- Second gear of a spur pair that drives the pinion shaft of a robot's roll axis. 200 a year.
- Shaft: 15 mm, with a 5 × 5 × 10 key. It ends 11.5 mm beyond the back of a taper roller bearing's inner ring.
- An M5 end screw with a 20 × 3 washer must press the wheel against that ring, and so preload the bearings. The washer's outer face may stand 15.5 mm from the ring.
- Mating pinion: 25 teeth, module 1, 20°, axis 40.5 mm away.
- The fixed room is 62 mm across; its floor lies 0.5 mm behind the ring's back face.
- Up to 8.7 N m at the wheel, both ways; 1,800 rpm; in gear oil.

A 40.5 mm centre distance with 25 teeth of module 1 asks for 56 teeth, 58 mm over the tips. That leaves 2 mm all round in the housing.

The wheel is also the spacer through which the end screw loads the bearings. It is 12.5 mm long, 1 mm longer than the shaft's end, so the washer always bears on the wheel and never on the shaft. A boss of 22 mm, 2.5 mm high, touches the inner ring and lifts the teeth 3 mm off the fixed floor. A flat back would run only 0.5 mm from it.

The tooth force is 8.7/0.028 = 310 N on a 10 mm face, or 31 MPa before the form factor. The key's straight 5 mm carries 8,700/7.5/(5×2) = 116 MPa. Both suit 16MnCr5, which is hobbed, case-hardened and ground for quiet running.

The model, in build123d:

```python
"""J4 wheel."""

import math
from typing import NamedTuple
from build123d import *

LEAD_IN = 0.5
CENTRE = (0, 0)


def polar(radius, angle, at=CENTRE):
    return at[0] + radius * math.cos(math.radians(angle)), at[1] + radius * math.sin(math.radians(angle))


def both(size, about=0):
    return about - size, about + size


def oblong(us, vs, radius):
    """The corners (u, v, radius) of a rounded rectangle."""
    return [(us[0], vs[0], radius), (us[1], vs[0], radius), (us[1], vs[1], radius), (us[0], vs[1], radius)]


def neighbours(items):
    return zip(items[-1:] + items[:-1], items, items[1:] + items[:1])


def bends(corners):
    """For each corner: its point, its radius, the ways in and out, and the angle that it turns to the left."""
    for a, b, c in neighbours(corners):
        into, out = Vector(b[0] - a[0], b[1] - a[1]).normalized(), Vector(c[0] - b[0], c[1] - b[1]).normalized()
        yield Vector(b[0], b[1]), b[2], into, out, math.atan2(into.cross(out).Z, into.dot(out))


def arcs(corners):
    """Start, middle, end and centre of each corner's arc, and its turn."""
    for point, radius, into, out, turn in bends(corners):
        leg = radius * math.tan(abs(turn) / 2)
        centre = point - into * leg + Vector(-into.Y, into.X) * math.copysign(radius, turn)
        middle = centre + (point - centre).normalized() * radius if radius else point
        yield point - into * leg, middle, point + out * leg, centre, turn


def sketch(corners, plane=Plane.XY):
    rounds, edges = list(arcs(corners)), []
    for (start, middle, end, _, _), following in zip(rounds, rounds[1:] + rounds[:1]):
        if (end - start).length > 1e-6:
            edges.append(Edge.make_three_point_arc(start, middle, end))
        if (following[0] - end).length > 1e-6:
            edges.append(Edge.make_line(end, following[0]))
    return plane.location * Face(Wire(edges))


def half_section(points, plane=Plane.XY):
    """A section to revolve about the plane's normal, from (diameter, height) or (diameter, height, radius)."""
    return sketch([(p[0] / 2, p[1], p[2] if len(p) > 2 else 0) for p in points], Plane(plane.origin, plane.x_dir, -plane.y_dir))


class Turned(NamedTuple):
    """A round piece along z. Outside and bore are steps (diameter, up to z) from start on; a third size is a cone's end diameter."""

    start: float
    outside: list
    bore: list = []
    edge: float = LEAD_IN

    def line(self, steps, out):
        """The wall as (diameter, z), with its edges broken; out is 1 for the outside and -1 for the bore."""
        points, z = [], self.start
        for k, (d, end, *cone) in enumerate(steps):
            far = cone[0] if cone else d
            before = (d - steps[k - 1][2 if len(steps[k - 1]) > 2 else 0]) * out if k else 99
            after = (far - steps[k + 1][0]) * out if k + 1 < len(steps) else 99
            cut = 2 * self.edge * out
            points += [(d - cut, z), (d, z + self.edge)] if before > 2.5 * self.edge and not cone else [(d, z)]
            points += [(far, end - self.edge), (far - cut, end)] if after > 2.5 * self.edge and not cone else [(far, end)]
            z = end
        return [p for p, q in zip(points, [None] + points) if p != q]

    @property
    def end(self):
        return self.outside[-1][1]

    def build(self, plane=Plane.XY):
        inside = self.line(self.bore, -1) if self.bore else [(0, self.start), (0, self.end)]
        revolve(half_section(self.line(self.outside, 1) + inside[::-1], plane), Axis(plane.origin, plane.z_dir))


class Gear(NamedTuple):
    """Involute spur teeth, 20 degrees, between two heights; a tooth points along +x."""

    module: float
    teeth: int
    start: float
    end: float
    thinned: float = 0.06  # in modules

    @property
    def pitch(self):
        return self.module * self.teeth

    @property
    def tip(self):
        return self.pitch + 2 * self.module

    @property
    def backlash(self):
        return self.thinned * self.module

    def space(self):
        """The section of a tooth space that lies along +x."""
        m, r = self.module, self.pitch / 2
        base, root = r * math.cos(math.radians(20)), r - 1.25 * m

        def gap(radius):  # half the angle of a tooth space
            roll = math.acos(min(base / radius, 1))
            return math.degrees((math.pi * m / 2 + self.backlash) / (2 * r) + math.tan(roll) - roll - math.tan(math.radians(20)) + math.radians(20))

        flank = [(radius, gap(radius)) for radius in (root + 0.35 * m, r, r + 1.2 * m)]
        foot = flank[0][1] - math.degrees(0.22 * m / root)
        right, left = ([polar(radius, way * angle) for radius, angle in flank] for way in (-1, 1))
        corners = [right[-1], (r + 2 * m, 0), left[-1]], [left[0], polar(root, foot), polar(root, -foot), right[0]]
        lines = [Edge.make_line(a, b) for run in corners for a, b in zip(run, run[1:])]
        return Face(Wire([Edge.make_three_point_arc(*right), Edge.make_three_point_arc(*left), *lines]))

    def cut(self):
        space = Solid.extrude(self.space(), (0, 0, self.end - self.start))
        add([Pos(0, 0, self.start) * Rot(0, 0, 360 * (k + 0.5) / self.teeth) * space for k in range(self.teeth)], mode=Mode.SUBTRACT)


def key_height(shaft, key):
    """From the axis to the top of a DIN 6885 key."""
    return shaft / 2 + 0.4 * key


def keyway(shaft, key, start, end):
    extrude(sketch(oblong((0, key_height(shaft, key) + 0.2), both(key / 2), 0), Plane.XY.offset(start)), end - start, (0, 0, 1), mode=Mode.SUBTRACT)


TAPER_ROLLER_BEARING_BORE = 15  # bore
SHANK = TAPER_ROLLER_BEARING_BORE
J4_WHEEL = Gear(1, 56, 2.5, 12.5)
J4_WHEEL_BLANK = Turned(0, [(22, J4_WHEEL.start), (J4_WHEEL.tip, J4_WHEEL.end)], [(SHANK + 0.02, J4_WHEEL.end)], 0.3)
SHANK_KEY = 5
blank = J4_WHEEL_BLANK
gear = J4_WHEEL
key = SHANK_KEY

with BuildPart() as wheel:
    blank.build()
    gear.cut()
    keyway(round(blank.bore[0][0]), key, blank.start, blank.end)

result = wheel.part
```
